A small servo motor, built 25,000 times a year, drives its gearbox through this pinion at up to 15,500 rpm and 14 mN·m. The motor's plain 1.5 mm h6 shaft ends 4.5 mm above its mounting face, and the surrounding case reaches 2.0 mm above that face. The driven wheel has 33 teeth of module 0.3 with a shift of −0.45, lies 6.3 mm from the shaft, and occupies 3.0 to 4.2 mm above the face. The ratio is 33:9, the gearbox is greased, and the shaft has neither flat nor key.

Nine teeth at module 0.3 are very few for a 1.5 mm shaft. A shift of +0.45 raises the root to 2.22 mm, which leaves 0.37 mm of steel over the bore. It also makes the teeth pointed, so I top them at 3.5 mm to keep a land of about 0.1 mm.

With no flat to use, the fit must hold by itself. The bore is 1.48 mm H7, between 0.004 and 0.02 mm tight on any h6 shaft, with a small lead-in at its mouth.

The wall is too thin to risk in case-hardening, and the tooth force is only about 10 N. I therefore turn, bore and hob it from 42CrMo4 already at 34 HRC. It is 2 mm long: set flush with the shaft's end, it covers the whole wheel and stays 0.5 mm clear of the case.

The part in build123d (millimetres):

```python
"""Motor pinion. The end with the lead-in is at z = 0 and faces the motor, 2.5 mm above its mounting face; +Z runs toward the shaft's end."""

import math
from functools import cache
from build123d import *

MOTOR_SHAFT_D = 1.5
STAGES = [
    (0.3, 9, 33, 0.45),  # 0.3 is the finest hob
    (0.3, 10, 46, 0.4),
    (0.3, 10, 50, 0.4),
    (0.4, 11, 45, 0.45),
]
PINIONS = [(m, pinion, shift) for m, pinion, wheel, shift in STAGES]
PRESSURE_ANGLE = 20
ROOT_ROUND = 0.33  # in modules
BACKLASH = 0.008  # off each tooth
MOTOR_PINION_L, MOTOR_PINION_D = 2, 3.5  # topped, for a tip land of 0.1
MOTOR_PINION_BORE, MOTOR_PINION_MOUTH = MOTOR_SHAFT_D - 0.02, 0.15  # an H7 press fit, tight on every h6 shaft


def polar(radius, degrees, about=(0, 0)):
    return about[0] + radius * math.cos(math.radians(degrees)), about[1] + radius * math.sin(math.radians(degrees))


def tip_d(gear):
    module, teeth, shift = gear
    return module * (teeth + 2 + 2 * shift)


def root_d(gear):
    module, teeth, shift = gear
    return module * (teeth - 2.5 + 2 * shift)


def flank(gear, inner_d, outer_d, thinner):
    """Radius and half the tooth's angle along one involute flank, which is radial inside the base circle."""
    module, teeth, shift = gear
    pressure = math.radians(PRESSURE_ANGLE)
    base = module * teeth / 2 * math.cos(pressure)
    at_base = (math.pi / 2 + 2 * shift * math.tan(pressure) - thinner / module) / teeth + math.tan(pressure) - pressure
    first, last = (math.sqrt(max((d / 2 / base) ** 2 - 1, 0)) for d in (inner_d, outer_d))
    rolls = [first + (last - first) * k / 4 for k in range(5)]
    involute = [(base * math.hypot(1, roll), math.degrees(at_base - roll + math.atan(roll))) for roll in rolls]
    return ([(inner_d / 2, math.degrees(at_base))] if inner_d / 2 < base else []) + involute


@cache
def toothed(gear, inner_d=None, outer_d=None, thinner=BACKLASH):
    """The outline of a spur gear with round roots, a tooth on +X."""
    module, teeth, _ = gear
    root = inner_d or root_d(gear)
    side = flank(gear, root + 2 * ROOT_ROUND * module, outer_d or tip_d(gear), thinner)
    (foot_r, foot), (tip, land), pitch = side[0], side[-1], 360 / teeth
    with BuildLine() as tooth:
        for hand in (-1, 1):
            points = [polar(r, hand * half) for r, half in side]
            Spline(points[-5:])
            if len(points) > 5:
                Line(points[:2])
        CenterArc((0, 0), tip, -land, 2 * land)
        ThreePointArc(polar(foot_r, foot), polar(root / 2, pitch / 2), polar(foot_r, pitch - foot))
    with BuildSketch() as outline:
        make_face([edge.rotate(Axis.Z, k * pitch) for k in range(teeth) for edge in tooth.edges()])
    return outline.sketch


def prism(outline, start, end, edge=0):
    """An outline extruded between two levels, its far rim broken."""
    with BuildPart() as block:
        extrude(Plane.XY.offset(start) * outline, end - start, dir=(0, 0, 1))
        if edge:
            chamfer(block.edges().group_by(Axis.Z)[-1 if end > start else 0], edge)
    return block.part


def turned(profile):
    """A solid of revolution about Z from (diameter, z) corners."""
    with BuildPart() as solid:
        with BuildSketch(Plane.XZ):
            Polygon(*[(d / 2, z) for d, z in profile], align=None)
        revolve(axis=Axis.Z)
    return solid.part


def bore(d, mouth, end, lead_in=0):
    """A flat-bottomed hole from its mouth to its end, with a lead-in."""
    inward = math.copysign(lead_in, end - mouth)
    rim = [(d + 2 * lead_in, mouth)] if lead_in else []
    return turned([(0, mouth), *rim, (d, mouth + inward), (d, end), (0, end)])


def cut(tool, places=((0, 0),)):
    with Locations(*places):
        add(tool, mode=Mode.SUBTRACT)


with BuildPart() as pinion:
    add(prism(toothed(PINIONS[0], outer_d=MOTOR_PINION_D), 0, MOTOR_PINION_L))
    cut(bore(MOTOR_PINION_BORE, 0, MOTOR_PINION_L, MOTOR_PINION_MOUTH))

result = pinion.part
```
